- Job: the body of a machine's levelling foot. It spreads the load of an upright M8 stud over a soft sole. 100,000 a year.
- Neighbours, all on the stud's axis, with heights above the floor:
  - sole: disc 47 across, 0 to 2.5 mm; its lowest 1 mm stays free. Its back can be shaped to key into the base
  - bolt head: hexagon, 13 across flats, 4.8 to 10.1 mm, entering from below
  - steel sleeve: knurled, 12 across, 10.1 to 19.1 mm, fixed in the base; it takes all the bolt's preload
  - washer: 26 across, 19.1 to 21.1 mm, laid in from above
  - nut on the washer, 6.5 high; a 5 mm spanner jaw must reach it
- Load: 294 N steady, 750 N briefly, 100 N sideways; up to 5.5 N m of drag from the sole.
- Indoors, 5 to 40 °C, oil drips and mopping.
- Limits: 55 mm across, 30 g.

At 30 g, zinc and aluminium are out: this shape takes about 15 cm³, which is 21 g in PA6-GF30, 41 g in aluminium and 100 g in zinc. The volume suits injection moulding round the sleeve.

The mould opens along the axis, so the sole's recess, the head's pocket and the cells are cored from below, and the washer's seat from above. The wall is 3 mm under cone and seat. A 19 mm hub leaves 3.5 mm round the sleeve. A ring rib and 6 + 12 staggered ribs, all 1.5 mm, carry the load down to the sole without thick junctions. The 18 cells they leave can key the sole against drag.

The pocket is 13.3 mm across flats and widens to 14.7 at its mouth to guide the head in. The recess is 47.6 mm across, for the tolerance of a soft disc, and the seat 26.4. The rim ends 0.5 mm above the washer, leaving 6.0 mm of nut for the spanner.

The model, in CadQuery:

```python
"""Base. Heights are from the skirt's lower edge, 1 mm above the floor."""

from math import cos, hypot, radians, tan
import cadquery as cq

HEX_CHAMFER = 30
SLEEVE_D = 12
SLEEVE_L = 9
WASHER_D = 26
WASHER_T = 2
WASHER_SUNK = 0.5
WASHER_PLAY = 0.2
PAD_D = 47
PAD_T = 2.5
PAD_PROUD = 1
PAD_PLAY = 0.3  # a side, for the tolerance of moulded rubber
BASE_D = 50
BASE_H = 20.6
SKIRT_H = 8.2
COLLAR_D = 28.8
COLLAR_H = 2.7
OUTER_DRAFT = 2.5
BLEND_R = 0.8
RIM_R = 0.3
WALL = 3
DRAFT = 1
FINE_DRAFT = 0.5  # ribs and hexagon pocket
ROOT_R = 0.7
CORNER_R = 0.5
HUB_D = 19
POCKET_AF = 13.3  # keys the ISO 4017 head
LEAD_IN = 0.7
LAND = 2  # the sole's rim is glued to this ledge
RING_D = 31  # ring rib between hub and skirt
RIBS = 6  # inside the ring rib, and twice as many outside it
RIB_T = 1.5
CELL_R = 1.5  # corners of the cells between the ribs
RECESS_Z = PAD_T - PAD_PROUD
SEAT_Z = BASE_H - WASHER_SUNK - WASHER_T
DECK_Z = SEAT_Z - WALL
ROOF_Z = SEAT_Z - SLEEVE_L


def lean(height, angle):
    """How far a face at this angle runs sideways over its height."""
    return height * tan(radians(angle))


def over_corners(across_flats):
    """A hexagon's diameter over its corners."""
    return across_flats / cos(radians(30))


def cells():
    """The two rings of cells between the base's ribs"""
    rings = cq.Workplane()
    for inner_d, outer_d, ribs in ((HUB_D, RING_D - RIB_T, RIBS), (RING_D + RIB_T, PAD_D - 2 * LAND, 2 * RIBS)):
        plan = (
            cq.Sketch()
            .circle(outer_d / 2)
            .circle(inner_d / 2, mode="s")
            .parray(outer_d / 2, 0, 360, ribs)
            .rect(outer_d, RIB_T, mode="s")
            .reset()
            .vertices()
            .fillet(CELL_R)
        )
        ring = cq.Workplane().placeSketch(plan).extrude(BASE_H, taper=FINE_DRAFT)
        rings = rings.union(ring.rotate((0, 0, 0), (0, 0, 1), 90 + 180 / ribs))  # staggered against sink marks
    return rings


base_r, collar_r = BASE_D / 2, COLLAR_D / 2

# Skirt, cone and collar
shoulder = (base_r - lean(SKIRT_H, OUTER_DRAFT), SKIRT_H)
neck = (collar_r, BASE_H - COLLAR_H)
rim = (collar_r - lean(COLLAR_H, OUTER_DRAFT), BASE_H)
base = (
    cq.Workplane("XZ")
    .polyline([(0, 0), (base_r, 0), shoulder, neck, rim, (0, BASE_H)])
    .close()
    .revolve(360, (0, 0, 0), (0, 1, 0))
    .edges(cq.selectors.BoxSelector((-1, -1, 1), (1, 1, BASE_H - 1)))
    .fillet(BLEND_R)
)

# Cells cored from below to one wall under the cone; hub, ribs and ledge back the sole
run, rise = shoulder[0] - neck[0], neck[1] - shoulder[1]
inner_r = shoulder[0] - WALL * hypot(run, rise) / rise  # at the height of the shoulder
floor_r = inner_r + SKIRT_H * run / rise
deck_r = inner_r - (DECK_Z - SKIRT_H) * run / rise
inside = (
    cq.Workplane("XZ")
    .polyline([(0, 0), (floor_r, 0), (deck_r, DECK_Z), (0, DECK_Z)])
    .close()
    .revolve(360, (0, 0, 0), (0, 1, 0))
    .edges("%CIRCLE and >Z")
    .fillet(WALL / 2)
)
hollows = cells().intersect(inside)
walls = [face for face in hollows.faces().vals() if abs(face.normalAt().z) < 0.1]
roots = [max(wall.Edges(), key=lambda edge: edge.Center().z) for wall in walls]
base = base.cut(hollows.newObject(roots).fillet(ROOT_R))

# Recess for the sole, pocket with a lead-in for the bolt head, and the sleeve's room
recess = (
    cq.Workplane()
    .circle(PAD_D / 2 + PAD_PLAY + lean(RECESS_Z, DRAFT))
    .extrude(RECESS_Z, taper=DRAFT)
    .edges(">Z")
    .fillet(PAD_PLAY)
)
pocket = (
    cq.Workplane()
    .polygon(6, over_corners(POCKET_AF + 2 * lean(ROOF_Z, FINE_DRAFT)))
    .extrude(ROOF_Z, taper=FINE_DRAFT)
    .edges()
    .fillet(CORNER_R)
)
lead_in = (
    cq.Workplane("XY", origin=(0, 0, RECESS_Z))
    .polygon(6, over_corners(POCKET_AF + 2 * LEAD_IN))
    .extrude(WALL, taper=HEX_CHAMFER)
)
sleeve = cq.Workplane().circle(SLEEVE_D / 2).extrude(BASE_H)
base = base.cut(recess).cut(pocket.union(lead_in)).cut(sleeve)

# Washer seat and rounded rim
seat_r = WASHER_D / 2 + WASHER_PLAY
seat = (
    cq.Workplane(obj=cq.Solid.makeCone(seat_r, seat_r + lean(COLLAR_H, DRAFT), COLLAR_H, pnt=cq.Vector(0, 0, SEAT_Z)))
    .edges("<Z")
    .fillet(WASHER_PLAY)
)
base = base.cut(seat).faces(">Z").edges().fillet(RIM_R)

result = base
```
